Two knobs lift the lid of a boiling tea urn, which makes 40,000 a year. Each stands square on the lid's sloping 0.6 mm steel sheet, over a 3.8 mm hole that can be reached from below. The lid is at about 100 °C and steam passes close by, yet bare fingers must be able to hold the knob. Lid and crown weigh about 2 N; if somebody lifts them with the full teapot still on top, each knob takes 11 N. The knob should match the polished steel round it.

Steam and 100 °C call for a plastic that keeps its strength hot and conducts little heat, so the knob is injection moulded in nylon with 30 % glass, then vacuum metallised and lacquered to match the steel.

It is shaped like a mushroom. A foot only 11.6 mm across touches the hot lid, and a slim neck carries a head of 29.2 mm diameter. The head overhangs the neck by about 7 mm, so fingertips hook under it, some 13 mm above the sheet.

A tapered pilot hole, 2.9 to 2.6 mm wide and 10.5 mm deep, takes a 3.5 × 9.5 mm tapping screw from below; nearly 9 mm of it goes in and, behind its tapered point, about 6 mm bites, ample for 11 N. The top is dished, which leaves about 2.5 mm over the pilot hole in place of a thick lump that would sink as it cools. The mould parts at the head's rim, the widest place.

CAD program (CadQuery, mm):

```python
"""Lid knob."""

import cadquery as cq

LID_KNOB = [(0, 0), (5.8, 0), (7.3, 11, 4), (13.5, 13.2), (13.7, 14.3), (14.6, 14.6), (14.5, 17.2, 1), (11.5, 17.2, 1), (4, 13, 6), (0, 13)]
LID_KNOB_PILOT = [(0, 0), (1.45, 0), (1.3, 10.5), (0, 10.5)]


def section(points):
    """The face inside an outline, with its corners rounded."""
    face = cq.Sketch().polygon([p[:2] for p in points + points[:1]])
    for x, y, radius in (p for p in points if len(p) == 3):
        corner = cq.selectors.NearestToPointSelector((x, y, 0))
        face = face.reset().vertices(corner).fillet(radius)
    return face.reset()


def turned(points):
    """That section, revolved about z."""
    return cq.Workplane("XZ").placeSketch(section(points)).revolve(360, (0, 0, 0), (0, 1, 0))


result = turned(LID_KNOB).cut(turned(LID_KNOB_PILOT))
```
